Two of these blades make a folding propeller for a spraying drone, 762 mm across with 305 mm of pitch, turning anticlockwise seen from above. Each swings on an upright 8 mm pin, 37 mm from the rotor axis, in an 8 mm high space between two 20 mm thrust washers, the upper one pressed down by a disc spring; a post 24 mm wide, whose face is 13 mm inward of the pin, must stop it when it has folded about 95° to either side. The pair gives 89 N at 3,350 rpm and up to 161 N at 4,500 rpm, in rain and spray, and farms replace damaged blades, so 2,400 a year for new aircraft must match closely in weight.

Matched weight and a twisted aerofoil, 2,400 times a year, call for injection moulding. Glass-filled PA6 gives the stiffness.

At 4,500 rpm the pull decides the root: roughly 82 g centred at 185 mm radius gives 3.4 kN. Beside the 8.2 mm hole about 115 mm² is left, so the root sees 29 MPa on average. At the edge of the hole it is about three times that, near 90 MPa, and PA6-GF30 that has taken up water breaks at about 110 MPa. That leaves little in hand: soaked blades must hold twice the pull, 6.8 kN, on their pin before the series starts. By the same sum the edge would then see 180 MPa, so they hold only if the wet nylon yields there and spreads the load over the section, which averages 59 MPa; if they tear, the blade needs a stronger grade. The root is 8 mm thick to fill the space between the washers, and cored from both faces to a 5.8 mm web, because a solid lump would sink and warp. A full-height ring round the hole and a 3 mm rim remain. Upright walls would drag as the blade leaves the mould, and sharp corners in the cores would gather stress, so flanks, hole and cores have 0.5° of draft and the cores' inner corners 0.5 mm radii. The mould parts along the edges of the underside, and toward the top each flank draws in by 0.07 mm. The hole is formed from both faces: it is narrowest at mid-height, 8.2 mm, which keeps the pull centred, and opens to 8.27 mm.

The root's end is a 12 mm radius, which turns 1 mm clear of the post. Its straight flanks, 24 mm apart at the underside, meet the post's corners at 95°.

Outward, the chord grows to 73 mm (70 mm in plan) and then narrows, and thickness falls from 5.8 to 1.6 mm. The blade rises 14 mm toward its tip, so that the outward pull cancels part of the bending from lift.

The part in build123d (millimetres):

```python
"""Blade CCW."""

from math import pi
from build123d import *

CUT = Mode.SUBTRACT
PROP_D, PROP_PITCH, PIVOT_X = 762, 305, 37
HUB_HALF = 12
BLADE_ROOT = 8
BLADE_WEB, BLADE_EYE, BLADE_RIM = 5.8, 13.2, 3  # the root is cored from both faces against sinks
PIVOT_D = 8
DRAFT, CORE_FILLET = pi / 360, 0.5  # half a degree, as mm drawn in per mm of height
BLADE_ROWS = [  # from the pivot: leading edge, trailing edge, thickness, land at the edges, rise, share of the pitch
    (14, HUB_HALF, -HUB_HALF, BLADE_ROOT, BLADE_ROOT, 0, 0), (34, 14, -17, 5.8, 4.2, 0, 0.3), (60, 20, -31, 5.5, 1.6, -0.5, 0.7),
    (90, 25, -42, 5.2, 1, -0.5, 1), (125, 26, -44, 5, 1, 1, 1), (165, 25, -42, 4.6, 1, 3, 1), (205, 23, -39, 4.1, 1, 5, 1),
    (245, 20, -35, 3.6, 1, 7.5, 1), (285, 17, -30, 3.1, 1, 10, 1), (320, 12, -24, 2.4, 1, 12.5, 1), (PROP_D / 2 - PIVOT_X, 2, -19, 1.6, 1, 14, 1)]


def chord_line(row, hand):
    """Leading and trailing edge of a blade section, on the propeller's helix."""
    x, lead, trail, _, _, rise, share = row
    slope = share * PROP_PITCH / (2 * pi * (x + PIVOT_X))
    return [Vector(x, hand * y, rise + slope * y) for y in (lead, trail)]


def blade_section(row, hand):
    """A flat-bottomed aerofoil with a land at both edges, drafted from the underside up."""
    (lead, trail), (thick, land) = chord_line(row, hand), row[3:5]
    half, draw = Vector(0, 0, land / 2), Vector(0, hand * land * DRAFT, 0)
    front, rear = lead + half - draw, trail + half + draw
    camber = ((0, 0), (0.1, 0.62), (0.32, 1), (0.65, 0.68), (1, 0))
    back = Edge.make_spline([front + (rear - front) * s + Vector(0, 0, (thick - land) * h) for s, h in camber],
                            parameters=[s for s, _ in camber])
    return Face(Wire([back, *Wire.make_polygon([rear, trail - half, lead - half, front], close=False).edges()]))


hand = 1

with BuildPart() as core:  # widens from the web outward, round an eye that narrows
    for z in (BLADE_WEB / 2, BLADE_ROOT):
        with BuildSketch(Plane.XY.offset(z)):
            SlotCenterPoint((BLADE_ROWS[1][0] / 4, 0), (0, 0), 2 * (HUB_HALF - BLADE_RIM + (z - BLADE_WEB / 2) * DRAFT))
    loft(ruled=True)
    for z in (BLADE_WEB / 2, BLADE_ROOT):
        with BuildSketch(Plane.XY.offset(z)):
            Circle(BLADE_EYE / 2 - (z - BLADE_WEB / 2) * DRAFT)
    loft(ruled=True, mode=CUT)
    fillet(core.edges().group_by(Axis.Z)[0], CORE_FILLET)

with BuildPart() as piece:
    for z, inset in ((-BLADE_ROOT / 2, 0), (BLADE_ROOT / 2, BLADE_ROOT * DRAFT)):
        with BuildSketch(Plane.XY.offset(z)):
            Circle(HUB_HALF - inset)
            Rectangle(BLADE_ROWS[0][0], 2 * (HUB_HALF - inset), align=(Align.MIN, Align.CENTER))
    loft(ruled=True)
    loft([blade_section(row, hand) for row in BLADE_ROWS])
    with BuildSketch(Plane.XZ):  # the hole, narrowest at mid-height
        hole = PIVOT_D / 2 + 0.1
        wide = hole + BLADE_ROOT * DRAFT
        Polygon((0, -BLADE_ROOT), (wide, -BLADE_ROOT), (hole, 0), (wide, BLADE_ROOT), (0, BLADE_ROOT), align=None)
    revolve(axis=Axis.Z, mode=CUT)
    for turn in (0, 180):
        add(Rot(turn, 0, 0) * core.part, mode=CUT)

result = piece.part
```
